- Visible silver upper body of a pool robot; carries its deck and handle. 20,000 a year.
- Datum: x from the centre, y toward the handle, z from the pool floor; mm.
- Chassis: meets it at z 91, 292 wide, y −167 to 169; outside x ±131 its two side rims reach y −169. Eight bosses for 3.5 mm screws end 142.4 to 142.8 from the centre, at y ±144, z 103 and y ±75, z 139.
- Wheels: inner faces at x ±149. Their 79.5 mm gears reach in to x ±141, axes y ±90.8, z 85.
- Deck: four 7.4 mm bosses, at (±120, 0, 179) and (±118, 88, 173).
- Basket: 241 × 102, centred at y −87, lifts out upward. Pump and plugs need x ±105, y −45 to 110.
- Lid tab: 79 wide at its foot, z 125, sides flaring 36°. Its 22 mm latch hooks under z 135.6 at y −147.
- Sensors: 20 × 10, x ±108, z 91, handle end.
- 200 N lift on the deck's handle, pulling up at y 135; slight suction inside; sun, chlorine.

The lift levers on the two rear deck bosses: 200 × 135 / 88 / 2 is 153 N each, for a 3 mm ABS skin to spread; to be tested. ABS also moulds this large form well and takes silver paint.

- The side arches rise to z 132 with 45 mm corners, which clears the gears by about 7 mm.
- Side screws sit in 1.2 mm sinks. Their heads then stay over 1 mm from the wheels.
- Four pads carry the deck. A flared hollow, 1 mm deep, centres each boss while the screw comes from below.
- The roof is open 248 mm wide over the basket and 216 mm over the pump. The two openings run into each other, so the rim round them carries the load.
- The finger recess starts at z 105, 20 mm below the tab, so fingers reach the latch.
- The latch hooks into a blind pocket, and two lips close the gap beside it. Otherwise suction would draw unfiltered water in here.

The part in FreeCAD (millimetres):

```python
"""Shell."""

import FreeCAD as App
import Part
from FreeCAD import Vector
from math import cos, radians, sin, tan

SIDES = (-1, 1)
UP, DOWN = Vector(0, 0, 1), Vector(0, 0, -1)
XY, XZ, YZ = App.Rotation(), App.Rotation(Vector(1, 0, 0), 90), App.Rotation(Vector(1, 1, 1), 120)
DRAFT = 0.7  # on walls, ribs and bosses
SKIN = 3  # wall of shell, deck and lid
LARGE_CLEAR = 3.9
LARGE_BOSS = 7.4
SPLIT_Z = 91
NOSE_Y = 167
END_Y = 169
ROOM_X = 131.3
SIDE_X = 146
SHELL_SCREWS, SHELL_SINK = [(-144, 103), (-75, 139), (75, 139), (144, 103)], 1.2  # y, z; sunk clear of the wheels, and reached through their holes
SENSOR_X = 108
SENSOR_W = 20
SENSOR_H = 10
SHELL = [(135, 17), (40, 60), (140, 80)]
BAND_X, ARCH_Y, ARCH_Z = ROOM_X + 1.4, 140, 132  # where the rims begin; the opening behind the wheels
WELL_X, WELL_Y, HATCH_X, HATCH_Y = 124, -140, 108, 122  # openings under lid and deck
RECESS_Y, RECESS_Z, RECESS_W, RECESS_SLOPE = -148, 105, 52, 36  # finger recess: back, foot, width there, lean of its sides
LIP_Z = 140
DECK_Y = -16.5
DECK_SCREWS = [(120, 0, 179), (118, 88, 173)]  # x, y, and the pad on the shell
SPIGOT = 1
LATCH_W = 22
CATCH_Z = 135.6


def lean(height, angle=DRAFT):
    return abs(height) * tan(radians(angle))


def rod(at, way, d, length):
    return Part.makeCylinder(d / 2, length, Vector(*at), Vector(*way))


def boss(tip, way, d, length, angle=DRAFT):
    """A drafted boss: d across at its tip, and wider along way, toward its root."""
    return Part.makeCone(d / 2, d / 2 + lean(length, angle), length, Vector(*tip), way)


def brick(x, y, z):
    return Part.makeBox(abs(x[1] - x[0]), abs(y[1] - y[0]), abs(z[1] - z[0]), Vector(min(x), min(y), min(z)))


def rectangle(x, y, z, w, l, r):
    """The outline of a level rectangle about x, y: w by l with corners r."""
    u, v = w / 2 - r, l / 2 - r
    corners = [(x + u, y + v), (x - u, y + v), (x - u, y - v), (x + u, y - v)]
    if not r:
        return Part.makePolygon([Vector(a, b, z) for a, b in corners + corners[:1]])
    arcs = [Part.makeCircle(r, Vector(a, b, z), UP, 90 * i, 90 * i + 90) for i, (a, b) in enumerate(corners)]
    edges = []
    for arc, following in zip(arcs, arcs[1:] + arcs[:1]):
        edges += [arc, Part.makeLine(arc.valueAt(arc.LastParameter), following.valueAt(following.FirstParameter))]
    return Part.Wire(edges)


def block(x, y, w, l, r, z0, z1, angle=DRAFT):
    """A drafted block about x, y: w by l with corners r at z0, narrowing toward z1 (widening if the angle is negative)."""
    rims = []
    for z, less in ((z0, 0), (z1, lean(z1 - z0, angle))):
        rims.append(rectangle(x, y, z, w - 2 * less, l - 2 * less, r - less if r else 0))
    return Part.makeLoft(rims, True, True)


def prism(plane, corners, start, end):
    """A polygon on a plane, drawn out along its normal."""
    outline = Part.makePolygon([plane.multVec(Vector(u, v, start)) for u, v in corners + corners[:1]])
    return Part.Face(outline).extrude(plane.multVec(Vector(0, 0, end - start)))


def both(places):
    """Places on the right, and their twins on the left."""
    return [(s * x, *rest) for s in SIDES for x, *rest in places]


def polar(r, angle, x=0, y=0):
    return x + r * cos(radians(angle)), y + r * sin(radians(angle))


def shell_side(inward, foot=0):
    """The shell's side view, moved inward, closed at the height foot."""
    at, start, arcs = (END_Y, SPLIT_Z), DRAFT, []
    for r, end in SHELL:
        centre = polar(-r, start, *at)
        arcs.append([polar(r - inward, a, *centre) for a in (start, (start + end) / 2, end)])
        at, start = polar(r, end, *centre), end
    crown = at[0] / cos(radians(start))
    (y, z), (u, v) = arcs[0][0], arcs[-1][2]
    top = [(u, v), (0, at[1] + crown * (1 - sin(radians(start))) - inward), (-u, v)]
    far = [[(-a, b) for a, b in reversed(arc)] for arc in reversed(arcs)]
    side = [Part.Arc(*[Vector(0, a, b) for a, b in arc]).toShape() for arc in arcs + [top] + far]
    side += Part.makePolygon([Vector(0, -y, z), Vector(0, -y - 1, foot), Vector(0, y + 1, foot), Vector(0, y, z)]).Edges
    return Part.Face(Part.Wire(side))


def under_shell(inward):
    """All that lies under the shell's top, across the whole width."""
    return shell_side(inward).translated(Vector(-200, 0, 0)).extrude(Vector(400, 0, 0))


def shell_x(z, inward=0):
    return SIDE_X - inward - (z - SPLIT_Z) * lean(1)


def recess(more, y0, y1, foot=RECESS_Z):
    """The trapezoid of the finger recess, from y0 to y1."""
    half = lambda z: RECESS_W / 2 + more / cos(radians(RECESS_SLOPE)) + lean(z - RECESS_Z + 20, RECESS_SLOPE) - lean(20, RECESS_SLOPE)
    return prism(XZ, [(-half(foot), foot), (half(foot), foot), (half(160), 160), (-half(160), 160)], -y0, -y1)


def finger_room(more):
    """The recess with its leaning back and sloping floor, larger all round by more."""
    back, floor = RECESS_Y + more, RECESS_Z - more
    section = [(-180, floor - 3), (back - 1, floor + 5), (back + 0.5, 165), (-180, 165)]
    return prism(YZ, section, -90, 90).common(recess(more, -185, -130, RECESS_Z - 12))


def shell_body(inward, foot):
    """The shell's outer form, moved inward: the apron at the latch end stands back between the two rims."""
    body = under_shell(inward)
    body = body.common(prism(XZ, [(s * shell_x(z, inward), z) for s, z in ((-1, foot), (1, foot), (1, 200), (-1, 200))], -200, 200))
    nose = inward - NOSE_Y
    between_rims = block(0, -NOSE_Y, 2 * (BAND_X + inward), 60, 0, foot - 2, 200, -1)
    apron = prism(YZ, [(-190, foot - 1), (nose, foot - 1), (nose, SPLIT_Z), (nose + lean(60, 1.5), SPLIT_Z + 60), (-190, SPLIT_Z + 60)], -200, 200)
    return body.cut(apron.common(between_rims))


def arch(more=0):
    """The opening in the shell's sides, for axles and gears."""
    outline = rectangle(0, ARCH_Z - 60, -200, 2 * (ARCH_Y + more), 120 + 2 * more, 45 + more)
    opening = Part.Face(outline).extrude(Vector(0, 0, 400))
    opening.Placement = App.Placement(Vector(0, 0, 0), YZ)
    return opening


def sensor_notches(more=0):
    return [block(s * SENSOR_X, END_Y, SENSOR_W + 1.2 + 2 * more, 24, 0, SPLIT_Z - 2, SPLIT_Z + SENSOR_H + 0.5 + more, 1) for s in SIDES]


def recess_lips():
    """Beside the latch they close the recess behind the lid's tab, so that the pump draws through the inlet."""
    corners = [(LATCH_W / 2 + 1, RECESS_Y + 1), (LATCH_W / 2 + 1, RECESS_Y - 7.6), (32, RECESS_Y - 6.2), (54, RECESS_Y - 2.6), (54, RECESS_Y + 1)]
    return [prism(XY, [(s * x, y) for x, y in corners], LIP_Z, LIP_Z + 2.2) for s in SIDES]


def boss_socket(seat):
    """The flared hollow in a pad that centres the end of a boss."""
    return boss(seat, UP, LARGE_BOSS + 0.25, SPIGOT + 0.1, 20)


shell = shell_body(0, SPLIT_Z)
shell = shell.cut(shell_body(SKIN, SPLIT_Z - 5).cut(finger_room(SKIN)))
shell = shell.cut([finger_room(0), arch(), *sensor_notches()])
shell = shell.fuse(recess_lips()).removeSplitter()
# the basket's well, and the hatch under the deck
well = rectangle(0, (WELL_Y + DECK_Y) / 2 - 3, ARCH_Z + 5, 2 * WELL_X, DECK_Y - WELL_Y - 6, 36)
hatch = rectangle(0, (HATCH_Y - 70) / 2, ARCH_Z + 5, 2 * HATCH_X, HATCH_Y + 70, 30)
for outline in (well, hatch):
    shell = shell.cut(Part.Face(outline).extrude(Vector(0, 0, 60)))
shell = shell.fuse([block(x, y, 13, 13, 6, z - 7.5, z + SPIGOT).cut(under_shell(SKIN / 2)) for x, y, z in both(DECK_SCREWS)]).removeSplitter()  # pads for the deck
shell = shell.cut([cut for x, y, z in both(DECK_SCREWS) for cut in (boss((x, y, z - SKIN), DOWN, 8, 10), rod((x, y, z - 5), UP, LARGE_CLEAR, 6), boss_socket((x, y, z)))])
shell = shell.cut([rod((s * (shell_x(z) - deep), y, z), (s, 0, 0), d, 8) for s in SIDES for y, z in SHELL_SCREWS for d, deep in ((LARGE_CLEAR, 5), (LARGE_BOSS, SHELL_SINK))])
shell = shell.fuse(block(0, RECESS_Y + 3, LATCH_W + 7, 2.2, 0, 160, CATCH_Z - 10, 0.55).common(under_shell(SKIN / 2))).removeSplitter()  # the latch catches in a blind pocket
shell = shell.cut(brick((-LATCH_W / 2 - 1, LATCH_W / 2 + 1), (RECESS_Y - 3, RECESS_Y + 2), (CATCH_Z - 7.6, CATCH_Z)))

result = shell.removeSplitter()
Part.show(result)
```
